- Lower housing of a UV exposure unit; 200 a year.
- Datum: x from middle, y rearwards from top front edge, z from underside; mm.
- Tray: 620x540 seat, z149; glass bed 15–30 inside edges; M4 x±301, y70/270/470.
- Floor: y−52 to 540; M4 x±117, y−41/529; at the sides M4 x±299, y10/244/478, in 20 mm angles welded to the shell.
- Front slopes from (y−52,z20) to (y0,z149). Centres (x,up-slope): gauge Ø50 (−217,70), three M3 on Ø61; rocker 22x28.5 (44,70); timer (189,68.5).
- From timer centre: display 37.6x19 (−38,18); keys 11x11 (−57,−16.5),(−41,−16.5),(4,−5.5),(4,−21.5),(19.5,−21.5), 19x11 (−17,−5.5),(−17,−21.5), 15x13 (53,−18); M3 standoffs (±69,−32),(±69,24),(−4,−32),(−4,24),(41,28); Ø3 pegs (±68,−3).
- Rear: hinge M4 x±204/±264, z96.6/136.6; fan (x60,z63.8), holes 71.5 square; inlet 27.5x32 (x200,z33.8); M16 gland (x260,z71.8); M4 earth studs x140, z28.8/58.8/88.8.
- Sides: latch M3 y20, z111.1/135.1, adjustable 3; M5 studs (y520,z130.8), right (y228,z35.9), each in a 28x28x3 steel plate with clinch nut, welded inside the wall.
- Left switch: M3 (y71,z133.8),(y53,z115.8); Ø16 bush (y67,z117.8).
- Loads: 200 N on glass, 257 N at right stud.

The shell joins many parts whose places are fixed, so I make it as one folded box of 1.2 mm steel, laser cut, bent and welded at the corners. At 200 a year a mould this large would not pay.

- The top is cut out to 560 x 480 mm. That leaves a 30 mm ledge, so the glass bed, 15 to 30 mm in, lies wholly on steel.
- The bottom has 20 mm returns at front and rear only. With four, the brake's punch could not leave the box.
- An M4 thread would get under two turns in 1.2 mm, so M4 screws get round holes for clinch nuts.
- Latch holes are slots with 3 mm of adjustment.
- The fan blows through rings of slots cut in the wall itself, which saves a guard.
- The top opening and the fan's slots have their edges broken by 0.3 mm. Snap-in cut-outs stay square so that their catches hold.

CAD program (build123d, mm):

```python
"""Base shell. Here z is measured from the ground: the shell's underside lies at 16.2, above feet (15) and floor (1.2)."""

import math
from build123d import *

W, D, BASE_H = 620, 540, 149
T = 1.2  # steel sheet, bent at an inside radius of T
RELIEF, SEAM = 3, 0.3  # at the corners of a folded box
EDGE_BREAK = 0.3  # shells and tray are too large to tumble: their cut edges are brushed by hand
NOSE, KINK = 52, 20  # the sloped front: how far it stands out, and the upright strip under it
FOOT_H = 15
BASE_Z = FOOT_H + T
BASE_TOP = BASE_Z + BASE_H
FLANGE = 20
LEDGE = 30
FLOOR_IN, FLOOR_PITCH = 11, 234  # screws
M3 = 3.4
M5 = 5.5
SETTING = 3  # the latches' slots set the frame on its seal
CLINCH = {3: (4.2, 6.3, 1.5), 4: (5.4, 7.9, 2), 5: (6.4, 8.7, 2), 6: (8.7, 11, 4)}  # hole, body, height
TRAY_IN, TRAY_PITCH = 9, 200  # screws along the sides only: with the frame up, tray and glass lift out for service
BED_T = 6
GLASS_T = 5
GLASS_Z = BASE_TOP + T + BED_T
GLASS_TOP = GLASS_Z + GLASS_T
STOP_T = 3
STOP_PLAY = 0.2
FILM_T = 0.2
FRAME_Z = GLASS_TOP + STOP_T + STOP_PLAY + FILM_T
BAR_H = 20
LATCH_Y = 20
HOOK_Z = 3
BAIL_REACH = 19.5
LATCH_HOLES = (-13, -37)
OPEN = 39
BORDER_T = 8
LID_Z = FRAME_Z + BAR_H + BORDER_T
HINGE_X = 234
LEAF_T = 2.5
EYE_R = 4.15
KNUCKLE_R = EYE_R + LEAF_T
LEAVES = {  # knuckles (middle, width), plate (width, from, to), screws (columns, rows)
    "Base": ([(-31, 22), (31, 22)], (84, 28, 102), ((-30, 30), (52, 92))),
    "Frame": ([(0, 18)], (38, 7.5, 24), ((-11, 11), [BORDER_T / 2 + BAR_H / 2])),
    "Lid": ([(-14.5, 10), (14.5, 10)], (70, 7.5, 56), ((-26, 0, 26), [16])),
}
PIVOT = Vector(0, D + KNUCKLE_R, LID_Z - BORDER_T / 2)  # frame and lid share their pins
STRUT_Y = 228
STRUT_L = 365
STRUT_TOP = (336, 37)  # far enough back for a gas spring's dead length
STAY_LOW = (520, 147)
SWITCH_Y = 62
SWITCH_Z = 148
SWITCH_HOLES = [(-9, 2), (9, -16)]
BUSH_AT = (-5, -14)
BUSH_D = 16
FAN = 80
FAN_PITCH = 71.5
GAUGE_AT, GAUGE_PCD, ROCKER_AT, TIMER_AT = (-217, 70), 61, (44, 70), (189, 68.5)
DISPLAY = (37.6, 19)
DISPLAY_AT = (-38, 18)
KEYS = {  # size, places
    "Grey key": ((11, 11), [(-57, -16.5), (-41, -16.5), (4, -5.5)]),  # pump, mode, set
    "White key": ((11, 11), [(4, -21.5)]),  # stop
    "Red key": ((11, 11), [(19.5, -21.5)]),  # start
    "Wide key": ((19, 11), [(-17, -5.5), (-17, -21.5)]),  # up, down
    "Bank key": ((15, 13), [(53, -18)]),  # one side or both
}
KEY_PLAY = 0.6
FASCIA_PEGS = [(-68, -3), (68, -3)]
BOARD_HOLES = [(x, y) for x in (-69, 69) for y in (-32, 24)] + [(-4, -32), (-4, 24), (41, 28)]
CABLE_X = 260


def spot(at, out, x_dir=None):
    """A place on a face, its z pointing out of it."""
    return Location(Plane(at, x_dir=x_dir, z_dir=out))


def hinge_spots(leaf, zero=0):
    columns, rows = LEAVES[leaf][2]
    return [spot((s * HINGE_X + x, D, PIVOT.Z - zero + (z if leaf == "Lid" else -z)), REAR) for s in SIDES for x in columns for z in rows]


SIDES, UP, DOWN, REAR = (-1, 1), (0, 0, 1), (0, 0, -1), (0, 1, 0)
SLOPE = math.degrees(math.atan2(BASE_H - KINK, NOSE))
FRONT = Pos(0, -NOSE, BASE_Z + KINK) * Rot(SLOPE, 0, 0)
GAUGE, ROCKER, TIMER = FRONT * Pos(*GAUGE_AT), FRONT * Pos(*ROCKER_AT) * Rot(0, 0, 90), FRONT * Pos(*TIMER_AT)
LID = Pos(PIVOT) * Rot(-OPEN, 0, 0) * Pos(-PIVOT) * Pos(0, 0, LID_Z)
TRAY_SPOTS = [Pos(s * (W / 2 - TRAY_IN), D / 2 + k * TRAY_PITCH, BASE_TOP) for s in SIDES for k in (-1, 0, 1)]
FLOOR_SPOTS = [spot((s * FLOOR_PITCH / 2, y, BASE_Z), DOWN) for s in SIDES for y in (FLOOR_IN - NOSE, D - FLOOR_IN)]
GAUGE_SPOTS = [GAUGE * Rot(0, 0, a) * Pos(0, GAUGE_PCD / 2) for a in (0, 120, 240)]
CATCHES = [spot((s * W / 2, LATCH_Y, FRAME_Z + HOOK_Z), (s, 0, 0), UP) for s in SIDES]
LATCHES = [p * Pos(-BAIL_REACH, 0) for p in CATCHES]
LATCH_SPOTS = [p * Pos(x, 0) for p in LATCHES for x in LATCH_HOLES]
SWITCH = spot((-W / 2, SWITCH_Y, SWITCH_Z), (-1, 0, 0), (0, -1, 0))
SWITCH_SPOTS = [SWITCH * Pos(*at) for at in SWITCH_HOLES]
BASE_FAN, INLET, BASE_GLAND = (spot((x, D, z), REAR, (-1, 0, 0)) for x, z in ((60, 80), (200, 50), (CABLE_X, 88)))
BASE_EARTHS = [spot((140, D, z), REAR, (-1, 0, 0)) for z in (45, 75, 105)]  # a stud each for supply, inlet and lid
STAY_FEET = [spot((s * W / 2, *STAY_LOW), (s, 0, 0)) for s in SIDES]
STRUT_HEAD = spot((W / 2, *STRUT_TOP), (1, 0, 0))
STRUT_OPEN = (LID * STRUT_HEAD).position
STRUT_FOOT = spot((W / 2, STRUT_Y, STRUT_OPEN.Z - math.sqrt(STRUT_L ** 2 - (STRUT_OPEN.Y - STRUT_Y) ** 2)), (1, 0, 0))


def rod(d, z0, z1, mode=Mode.ADD):
    with Locations((0, 0, (z0 + z1) / 2)):
        Cylinder(d / 2, abs(z1 - z0), mode=mode)


def block(x, y, z0, z1, mode=Mode.ADD):
    with Locations((0, 0, (z0 + z1) / 2)):
        Box(x, y, abs(z1 - z0), mode=mode)


def pierce(places, d):
    with Locations(*places):
        rod(d, -2 * T, 2 * T, CUT)


CUT = Mode.SUBTRACT


def grille(places):
    """Three rings of slots and four screw holes, for a fan."""
    with BuildSketch(*places) as slots:
        for r in (37, 28.5, 20):
            Circle(r)
            Circle(r - 6, mode=CUT)
        with PolarLocations(0, 2, 45, 180):
            Rectangle(FAN, 3, mode=CUT)
        with GridLocations(FAN_PITCH, FAN_PITCH, 2, 2):
            Circle(2.6)
    extrude(slots.sketch, 2 * T, both=True, mode=CUT)


def break_edges(sheet):
    """Chamfers both sides of every cut made so far. Round holes stay square, as clinch nuts need."""
    cuts = [face.edges() for face in sheet.faces()]
    across = sheet.edges().filter_by(lambda edge: abs(edge.length - T) < 0.001)
    chamfer([edge for cut in cuts if len(cut & across) == 2 for edge in cut - across], EDGE_BREAK)


def folded_box(outline, flange):
    """Sheet box of width W, open below, with returns at front and rear. outline: its side, from the lower front corner by way of the rear."""
    (y0, z0), (y1, _), (_, z1), (y2, _) = outline[:4]
    with BuildSketch(Plane.YZ) as side:
        Polygon(*outline, align=None)
        offset(amount=-2 * T)
        offset(amount=2 * T)
    with BuildPart() as box:
        with BuildSketch(Plane.XZ), Locations((0, z1 - D / 2)):  # top and sides
            RectangleRounded(W, D, 2 * T)
            offset(amount=-T, mode=CUT)
        extrude(amount=D, both=True)
        with BuildSketch(Plane.YZ):  # relieved at the ends of their bends
            add(side.sketch_local)
            with Locations(((y1 + y2) / 2, z1)):
                Rectangle(2 * D, 2 * RELIEF, mode=CUT)
                Rectangle(y1 - y2 - 2 * RELIEF, 2 * RELIEF)
        extrude(amount=W, both=True, mode=Mode.INTERSECT)
        with BuildSketch(Plane.YZ):  # front, top and rear
            add(side.sketch_local)
            offset(amount=-T, mode=CUT)
        extrude(amount=W / 2 - RELIEF, both=True)
        with BuildSketch(Plane.YZ):  # between the bends they reach out to the sides
            for a, b in zip(map(Vector, outline), map(Vector, outline[1:] + outline[:1])):
                if a.Y != b.Y:
                    with Locations(spot((a + b) / 2, UP, b - a)):
                        Rectangle((b - a).length - 2 * RELIEF, T, align=(Align.CENTER, Align.MIN))
        extrude(amount=W / 2 - T - SEAM, both=True)
        with Locations((0, (y0 + y1) / 2)):
            block(W - 2 * RELIEF, y1 - y0 - 2 * flange, z0, z0 + T, CUT)
    return box.part


brushed = True

with BuildPart() as base:
    add(folded_box([(-NOSE, BASE_Z), (D, BASE_Z), (D, BASE_TOP), (0, BASE_TOP), (-NOSE, BASE_Z + KINK)], FLANGE))
    with BuildSketch(Pos(0, D / 2, BASE_TOP)):
        RectangleRounded(W - 2 * LEDGE, D - 2 * LEDGE, 8)
    extrude(amount=-T, mode=CUT)
    grille([BASE_FAN])
    if brushed:
        break_edges(base)
    with BuildSketch(ROCKER):  # covered cut-outs keep square edges for the snaps
        Rectangle(28.5, 22)
    with BuildSketch(INLET):
        RectangleRounded(27.5, 32, 2)  # IEC 60320 C14 with fuse
    with BuildSketch(*LATCH_SPOTS):
        SlotCenterToCenter(SETTING, M3)
    with BuildSketch(TIMER):
        for (x, y), places in [*KEYS.values(), (DISPLAY, [DISPLAY_AT])]:
            with Locations(*places):
                RectangleRounded(x + 3 * KEY_PLAY, y + 3 * KEY_PLAY, 1)
    extrude(amount=-T, mode=CUT)
    pierce([GAUGE], 50)
    pierce(GAUGE_SPOTS + SWITCH_SPOTS + [TIMER * Pos(*at) for at in BOARD_HOLES], CLINCH[3][0])
    pierce(TRAY_SPOTS + FLOOR_SPOTS + hinge_spots("Base"), CLINCH[4][0])
    pierce([STRUT_FOOT, *STAY_FEET], M5)
    pierce([TIMER * Pos(*at) for at in FASCIA_PEGS], M3)
    pierce([BASE_GLAND], 16.4)
    pierce(BASE_EARTHS, 4)
    pierce([SWITCH * Pos(*BUSH_AT)], BUSH_D + 0.4)

result = base.part
```
